- Holds the motor and greased gears of a walking toy, and the fixed pivots of its right legs.
- Datum: crankshaft axis at x = y = 0; x rearward, y up, z left. A cover closes it at z 8.5.
- Gear pins, 2 mm, y 0: x −10.5, −21, −31, with feet at z −12, −7.3, 4.7. Wheels up to 16.7 mm across.
- Motor at x −41: can 20.1 mm round, 15.1 across flats facing ±x, 25 long, front at z 8.5. Its gear mesh depends on its x.
- Crank journal: 6 mm, shoulder at z −11.3.
- Right shoulder pivot: 5 mm at (−58.3, 11.1), to z −21. Leg guide: 4 mm at (1.2, 13.9), to z −18.4. Leg plates start at z −15.5.
- Trunk holes: 3.2 mm at (−54, −6.5) and (−11, −9.3), from z −10.
- Cover: three 2.2 mm screws at (−13.5, 11), (−54, 2.5) and (8.5, −8). Its sleeves enter the corners at (−54, −6.5), (−58.3, 11.1) and (1.2, 13.9), down to z 2.5.
- Leads of 1 mm run up the right face, two at x −17.7 and two at x −26.4, past y 8. They must keep clear of a link that moves beyond z −18.4.
- Teeth push with up to 13.5 N. A child's pull on a paw at the end of its stroke can put about 350 N on the leg guide.
- 100,000 a year.

Centre distances decide whether small gears run, so one ABS moulding carries all three pins, the motor and the crank's bearing. Everything points along z and leaves the mould without slides.

Walls and floor are 1.5 mm, with 0.75 mm rounds where they meet. The motor's pocket has thinner walls, down to 0.9 mm at its mouth. The pins press into 1.97 mm holes. The pin at x −31 starts high, so it stands on a post that rises to the cover. That post is cored from behind to keep its wall thin.

The motor's pocket has draft and so can't hold the can by itself. Two slim ribs stand 0.03 mm off its flats and fix its x, which sets the mesh. Holes in the pocket's end clear the rear bearing and the terminals.

The crank's journal turns in a 6.15 mm bore, which a collar lengthens to 2.6 mm.

On the right face, feet carry the leg pivots out to z −15.3, just short of the leg plates. They are 7.2 mm across at the shoulder and 8.6 mm at the guide. The guide itself is a steel pin, for the 350 N of a child's pull. Two 3 mm pegs enter the trunk.

The pull acts 1.55 mm from the foot's end. It would bend a moulded 4 mm post at about 87 MPa, and a 7.2 mm foot under it at 65 MPa; ABS bears about 45 MPa. So the guide is a steel pin, 4 x 18 mm under a 6 mm head, which also does the work of a screw. It is pressed in after the leg plate, until its head stands at z −18.4 and leaves the plate free. Its 3.95 mm hole runs through the foot and through a boss that fills the corner of the case behind it up to z 0, 2.5 mm short of the cover's sleeve. The thick wall there may sink a little, out of sight.

Behind the hole's chamfer the pin bears on 14.6 mm of ABS, and the pull acts 1.85 mm before that. The ABS sees at most 350 / (4 x 14.6) x (4 + 6 x 1.85 / 14.6) = 29 MPa. The pin bends at about 200 MPa, which steel bears. It loads the foot's root with about 1170 N mm: 20 MPa in the bored 8.6 mm foot, where 7.2 mm would see 35 MPa.

The left leg's guide, on the cover, takes the same pull. The cover's designer is asked for the same pin and foot, with the 3.95 mm hole down through the sleeve to z 2.5. The ABS there sees at most 34 MPa, and the pin ends at z 0.4, clear of this boss.

The part in build123d (millimetres):

```python
"""Gear case."""

import math
from build123d import *

DRAFT = 1  # degrees, on walls and ribs
LEAD = 0.5  # chamfer on pegs, pins and the mouths of their holes
CORNER = 0.75  # radius where walls and floor meet
SMALL_SCREW = (2.2, 1.75, 2.5, 4.2)
WASHER_SCREW = (2, 1.6, 2.3, 6)
SHOULDER = (0, 64)
CRANK = (59, 58)
GUIDE = (CRANK[0], CRANK[1] + 14)  # the steel pin that a hind leg's plate slides on
CHASSIS_TILT = 5  # gearbox and belly rise to the rear
MODULE = 0.5
PINION, FAST_WHEEL, SLOW_WHEEL = 10, 30, 32
CLUTCH_X = -MODULE * (PINION + SLOW_WHEEL) / 2
SECOND_X = 2 * CLUTCH_X
FIRST_X = SECOND_X - MODULE * (PINION + FAST_WHEEL) / 2
MOTOR_X = FIRST_X - MODULE * (PINION + FAST_WHEEL) / 2
CASE_IN = 8.5
CASE_OUT = 10
CASE_SCREWS = [(-13.5, 11), (-54, 2.5), (8.5, -8)]
CASE_PEGS, CASE_PEG = [(-54, -6.5), (-11, -9.3)], (3, 4)
WIRE, WIRE_GRIPS = 1, [(-17.7, 8), (-26.4, 8)]  # forks on the right face keep the leads of cells and motor from the link
GEAR_PIN = 2
GEAR_PINS = [(FIRST_X, 4.7, 14), (SECOND_X, -7.3, 26), (CLUTCH_X, -12, 24)]
CRANK_HUB = 6
JOURNAL = 5
PIVOT = 4  # the guide's steel pin
CRANK_Z = (11.3, 15.3)
MOTOR = (20.1, 15.1, 25)


def polar(radius, degrees, about=(0, 0)):
    return about[0] + radius * math.cos(math.radians(degrees)), about[1] + radius * math.sin(math.radians(degrees))


def bearing(start, end):
    return math.degrees(math.atan2(end[1] - start[1], end[0] - start[0]))


def moved(place, *point):
    return tuple((place * Pos(*point)).position)


CHASSIS = Pos(*CRANK) * Rot(0, 0, CHASSIS_TILT)
SHOULDER_POST, GUIDE_POST = (moved(CHASSIS.inverse(), *p)[:2] for p in (SHOULDER, GUIDE))


def polygon(*points):
    return [[a, b] for a, b in zip(points, points[1:] + points[:1])]


def outline(runs, z=0.0, grow=0.0):
    """A counter-clockwise wire through runs of points, which meet in corners; one run alone closes smoothly."""
    normal = lambda a, b: Vector(b[1] - a[1], a[0] - b[0]).normalized()
    if len(runs) == 1:
        run = runs[0]
        points = [Vector(*p, z) + normal(run[k - 1], run[(k + 1) % len(run)]) * grow for k, p in enumerate(run)]
        return Wire([Edge.make_spline(points, periodic=True)])
    corners = [(normal(*runs[k - 1][-2:]), normal(*run[:2])) for k, run in enumerate(runs)]
    corners = [Vector(*run[0], z) + (a + b) * (grow / max(1 + a.dot(b), 0.3)) for run, (a, b) in zip(runs, corners)]
    edges = []
    for k, run in enumerate(runs):
        points = [corners[k], *(Vector(*run[j], z) + normal(run[j - 1], run[j + 1]) * grow for j in range(1, len(run) - 1)), corners[(k + 1) % len(runs)]]
        edges.append(Edge.make_spline(points) if len(points) > 2 else Edge.make_line(*points))
    return Wire(edges)


def prism(runs, z0, z1, grow=0.0, draft=0.0):
    """The outline, grown, from z0 to z1; it narrows on its way by the draft."""
    if not draft:
        return Solid.extrude(Face(outline(runs, z0, grow)), (0, 0, z1 - z0))
    return Solid.make_loft([outline(runs, z0, grow), outline(runs, z1, grow - abs(z1 - z0) * math.tan(math.radians(draft)))], ruled=True)


def block(x0, x1, y0, y1, z0, z1, draft=0.0):
    return prism(polygon((x0, y0), (x1, y0), (x1, y1), (x0, y1)), z0, z1, draft=draft)


def post(at, d, z0, z1, draft=0.0):
    """A round post or hole of diameter d at z0, which narrows toward z1 by the draft."""
    plane, long = Plane((at[0], at[1], z0), (1, 0, 0), (0, 0, z1 - z0)), abs(z1 - z0)
    return Solid.make_cone(d / 2, d / 2 - long * math.tan(math.radians(draft)), long, plane) if draft else Solid.make_cylinder(d / 2, long, plane)


def pilot(at, screw, z0, z1):
    """The cored hole that a tapping screw enters at z0."""
    return post(at, screw[1] + 0.07, z0, z1, 0.55)


def web(circles, z0, z1, grow=0.0, draft=DRAFT):
    """A plate wrapped round circles (x, y, radius), listed counter-clockwise; it narrows from z0 toward z1."""
    def wrap(z, more):
        ways = [bearing(a, b) - math.degrees(math.acos((a[2] - b[2]) / math.dist(a[:2], b[:2]))) for a, b in zip(circles, circles[1:] + circles[:1])]
        spot = lambda c, angle: (*polar(c[2] + more, angle, c), z)
        edges = []
        for k, c in enumerate(circles):
            edges.append(Edge.make_three_point_arc(spot(c, ways[k - 1]), spot(c, ways[k - 1] + (ways[k] - ways[k - 1]) % 360 / 2), spot(c, ways[k])))
            edges.append(Edge.make_line(spot(c, ways[k]), spot(circles[(k + 1) % len(circles)], ways[k])))
        return Wire(edges)
    return Solid.make_loft([wrap(z0, grow), wrap(z1, grow - abs(z1 - z0) * math.tan(math.radians(draft)))], ruled=True)


def turned(*points, axis=Axis.Z):
    """A solid of revolution through (radius, height) about Z, or through (length, radius) about X."""
    return Solid.revolve(Face(Wire.make_polygon([(a, 0, b) if axis == Axis.Z else (a, b, 0) for a, b in points])), 360, axis)


def peg(at, d, z0, z1, draft=0.0, lead=LEAD):
    """A post whose tip at z1 is chamfered."""
    tip = d / 2 - abs(z1 - z0) * math.tan(math.radians(draft))
    return Pos(*at[:2]) * turned((0, z0), (d / 2, z0), (tip, z1 - math.copysign(lead, z1 - z0)), (tip - lead, z1), (0, z1))


def bore(at, d, z0, z1, draft=0.0, lead=LEAD):
    """A hole whose mouth at z0 is chamfered."""
    end = d / 2 - abs(z1 - z0) * math.tan(math.radians(draft))
    return Pos(*at[:2]) * turned((0, z0), (d / 2 + lead, z0), (d / 2, z0 + math.copysign(lead, z1 - z0)), (end, z1), (0, z1))


def eased(solid, z, radius=CORNER):
    """The solid with its edges at that height rounded."""
    return solid.fillet(radius, solid.edges().filter_by_position(Axis.Z, z - 0.01, z + 0.01)).solid()


def rooted(solid, z):
    """What stands on z, on a plate under it, with a round root."""
    box = solid.bounding_box()
    stand = solid + block(box.min.X - 2, box.max.X + 2, box.min.Y - 2, box.max.Y + 2, z - 1, z)
    root = stand.faces().filter_by_position(Axis.Z, z - 0.01, z + 0.01)[0].inner_wires()[0]
    return stand.fillet(CORNER, root.edges())


def wire_grip(gap, z0, z1):
    """Two jaws on z0 that pinch wires running along x."""
    return [block(-2, 2, *sorted((side * gap / 2, side * (gap / 2 + 1.3))), z0, z1, 0.55) for side in (1, -1)]


def flipped(shape, plane=Plane.XY):
    return shape.mirror(plane)


CASE = [(*CASE_PEGS[0], 5.6), (*CASE_SCREWS[2], 4), (0, 0, 10.8), (-2, 8, 6.6), (*SHOULDER_POST, 5)]
CASE_TOWER = [(0.5, 6, 5.5), (*GUIDE_POST, 4.8)]


def case_tub(z0, z1, grow=0.0, draft=DRAFT):
    return [web(circles, z0, z1, grow, draft) for circles in (CASE, CASE_TOWER)]


def motor_room(z0, z1, grow, draft):
    d, flats, _ = MOTOR
    return post((MOTOR_X, 0), d + 2 * grow, z0, z1, draft) & block(MOTOR_X - flats / 2 - grow, MOTOR_X + flats / 2 + grow, -15, 15, z0, z1, draft)


def case_posts():
    """Drawn toward +z and mirrored onto the right face below: the shoulder's pivot, the foot of the leg guide, the pegs that the trunk holds, the crank's collar and a gear pin's boss."""
    feet = [post(p, d, CASE_OUT, CRANK_Z[1], DRAFT) for p, d in ((SHOULDER_POST, 7.2), (GUIDE_POST, 8.6))]
    pins = [peg(SHOULDER_POST, JOURNAL + 0.04, CRANK_Z[1], 21, 0.6)]
    pegs = [peg(p, CASE_PEG[0], CASE_OUT, CASE_OUT + CASE_PEG[1], 0.5, 0.8) for p in CASE_PEGS]
    return [*feet, *pins, *pegs, post((0, 0), CRANK_HUB + 3.4, CASE_OUT, CRANK_Z[0] - 0.2), post((CLUTCH_X, 0), 4.6, CASE_OUT, 13.9, DRAFT)]


def case_holes(side):
    return [bore((0, 0), CRANK_HUB + 0.15, side * (CRANK_Z[0] - 0.2), side * (CASE_IN - 1), lead=0.3), pilot(SHOULDER_POST, WASHER_SCREW, side * 21, side * 8),
            bore(GUIDE_POST, PIVOT - 0.05, side * CRANK_Z[1], -side, lead=0.3)]  # the guide's pin is pressed through foot and boss


back, wall = CASE_IN - MOTOR[2] - 0.1, CASE_OUT - CASE_IN
with BuildPart() as case:
    add(case_tub(CASE_IN, -CASE_OUT))
    ties = [web([(*p, 2.15), (*polar(4, way, p), 3.5)], CASE_IN, -CASE_IN, draft=-0.55) for p, way in zip(CASE_SCREWS[::2], (90, -40))]  # bosses that join the wall
    posts = [post(p, 4.3, CASE_IN, -CASE_IN, -0.55) for p in (CASE_SCREWS[1], (FIRST_X, 0))] + [post((SECOND_X, 0), 4.4, -2.7, -CASE_IN, -DRAFT)]
    inside = [rooted(solid, -CASE_IN) for solid in (*ties, *posts, motor_room(CASE_IN, -CASE_IN, 1.2, -0.6))]
    add([eased(room, -CASE_IN).cut(*inside) for room in case_tub(CASE_IN, -CASE_IN, -wall)], mode=Mode.SUBTRACT)
    add(web([(*GUIDE_POST, 4), (GUIDE_POST[0] + 3.5, GUIDE_POST[1] - 3.2, 0.8)], -CASE_IN - 0.5, 0))  # the boss for the guide's pin fills the corner
    add(eased(motor_room(-CASE_OUT, back - wall, 1.5, 0.6), back - wall, CORNER + wall))
    add([flipped(p) for p in case_posts()])
    add([Pos(*p) * Rot(0, 0, 90) * side for p in WIRE_GRIPS for side in wire_grip(2 * WIRE, -CASE_OUT, -CASE_OUT - 3.5)])
    crest = MOTOR[1] / 2 + 0.03
    wedge = Pos(MOTOR_X, 0) * Location(Plane.YZ) * prism(polygon((-0.4, back - 1), (0.4, back - 1), (0.13, CASE_IN + 2), (-0.13, CASE_IN + 2)), crest, crest + 1)
    ribs = [wedge, Pos(-2 * crest - 1, 0) * wedge]  # they centre the can by its flats, and so keep the mesh
    add(eased(motor_room(back, CASE_IN + 1, 0.06, -0.55), back).cut(*ribs), mode=Mode.SUBTRACT)
    add([post((MOTOR_X, 0), 6.4, -20, -10), *(post((MOTOR_X, y), 3.6, -20, -10) for y in (-6.6, 6.6))], mode=Mode.SUBTRACT)  # rear bearing and terminals
    add([*case_holes(-1), *(bore((x, 0), GEAR_PIN - 0.03, mouth, foot, lead=0.3) for (x, foot, _), mouth in zip(GEAR_PINS, (CASE_IN, -2.7, -CASE_IN)))], mode=Mode.SUBTRACT)
    add(post((FIRST_X, 0), GEAR_PIN + 0.1, GEAR_PINS[0][1] - 1.2, -14, -0.55), mode=Mode.SUBTRACT)  # the tall post is cored from behind
    add([pilot(p, SMALL_SCREW, CASE_IN, -CASE_IN) for p in CASE_SCREWS], mode=Mode.SUBTRACT)

result = case.part
```
